- Holds a folded drone arm in its clip during transport, without scratching it or letting it rattle.
- Arm: painted tube, 36 mm across, pushed in sideways by hand and pulled out the same way.
- Clip: a rigid U, 24 mm wide along the tube. Its round back lies 20 mm from the tube's axis in the middle and about 20.6 mm toward the sides; its sides reach 10 mm past that axis toward the opening and flare slightly.
- Load: about 30 N toward the opening for each g of sideways shaking. The arm's hinge carries its weight.
- Outdoors, 0 to 40 °C, splashed with crop chemicals.
- 40,000 a year.

The gap between tube and clip is 2 mm at the middle of the back and about 2.6 mm at the sides, and the liner has to fill it, grip and give way. EPDM rubber does this and stands weather. It is moulded in a two-plate tool, since the section has no undercut along the tube.

The bore is 36 mm, so the tube rests without squeeze once home. About 5 mm past the tube's axis the opening narrows to 34.8 mm. The tube must press each lip back by 0.6 mm, which the hand feels as a snap and which resists shaking. Whether that holds on rough tracks is to be tested.

From this throat the mouth widens to about 38.5 mm and guides the tube in. The liner is 20 mm long, 2 mm short of the clip's edge at each end, so there is room to glue it without overhang.

The part in CadQuery (millimetres):

```python
"""Clip liner."""

import cadquery as cq

TUBE_D = 36
CRADLE_R = 20

# A U that is open toward +x, round the origin.
liner = (
    cq.Workplane("XY")
    .polyline([(-CRADLE_R, -CRADLE_R), (12, -CRADLE_R - 1), (12, CRADLE_R + 1), (-CRADLE_R, CRADLE_R)])
    .close()
    .extrude(10, both=True)
    .edges("|Z")
    .edges("<X")
    .fillet(CRADLE_R - 0.5)
)
liner = liner.cut(cq.Workplane("XY").box(10, 60, 22).translate((15, 0, 0)))

bore = cq.Workplane("XY").circle(TUBE_D / 2).extrude(10, both=True)
mouth = (
    cq.Workplane("XY")
    .polyline([(0, -17.4), (5, -17.4), (11, -19.6), (11, 19.6), (5, 17.4), (0, 17.4)])
    .close()
    .extrude(10, both=True)
)

result = liner.cut(bore).cut(mouth)
```
